Four of these stand inside a drone's hub and carry its removable hatch.
- The floor plate and the hatch's underside are 36 mm apart.
- From below, an M3 screw comes through the floor and reaches 6 mm in.
- From above, an M3 stud is locked 5 mm deep and stays there. It passes through the hatch into a post, which clamps the hatch down.
- Crews unscrew that post to open the hub. The spacer must not turn with it. Crews carry a 4 mm spanner.
- Loads are light: the hatch, an autopilot and hand force.
- Power leads pass close by, so it should be slim and free of sharp edges.

Needed: 1,200 a year.

A slim post with a thread in each end is a lathe job, so it is turned from 5 mm bar in 6061 aluminium. That diameter leaves 1 mm of wall round an M3 thread, which suits the light load. The length is the 36 mm gap.

Both ends are drilled 9.5 mm and tapped 7.5 mm deep, more than the 6 mm screw and the 5 mm stud need. The holes are blind and leave the middle solid.

Two flats, 4 mm apart and 6 mm long, are milled there. They let a spanner hold the spacer while its floor screw and stud are tightened with threadlocker, so that the dry post above comes loose first, and they don't thin the wall round a thread. The ends have 0.3 mm chamfers. The parts are tumbled to take off burrs that could nick a lead, then anodised.

The part in build123d (millimetres):

```python
"""Hub spacer."""

import math
from build123d import *

M3 = 3
M3_PITCH = 0.5
TAP_DEPTH, DRILL_DEPTH = 7.5, 9.5  # blind threads
DRILL_POINT = 118
LEAD_IN = 0.3
HUB_H = 36
POST_D = 5
FLATS_AF = 4
FLATS_L = 6
UP = (Align.CENTER, Align.CENTER, Align.MIN)


def blind_thread(d=M3, pitch=M3_PITCH, depth=TAP_DEPTH, drilled=DRILL_DEPTH):
    """The room of a blind tapped hole, from z = 0 downward."""
    core = (d - pitch) / 2
    point = core / math.tan(math.radians(DRILL_POINT / 2))
    with BuildPart(mode=Mode.PRIVATE) as hole:
        with BuildSketch(Plane.XZ):
            Polygon((0, 0), (0, -drilled - point), (core, -drilled), (core, -depth), (d / 2, -depth), (d / 2, 0), align=None)
        revolve(axis=Axis.Z)
    return hole.part


d = POST_D
length = HUB_H
flats = True

with BuildPart() as bar:
    Cylinder(d / 2, length, align=UP)
    chamfer(bar.edges().filter_by(GeomType.CIRCLE), LEAD_IN)
    with Locations(Pos(0, 0, length), Rot(180, 0, 0)):
        add(blind_thread(), mode=Mode.SUBTRACT)
    if flats:
        with Locations((0, 0, length / 2)), GridLocations(FLATS_AF + d, 0, 2, 1):
            Box(d, d, FLATS_L, mode=Mode.SUBTRACT)

result = bar.part
```
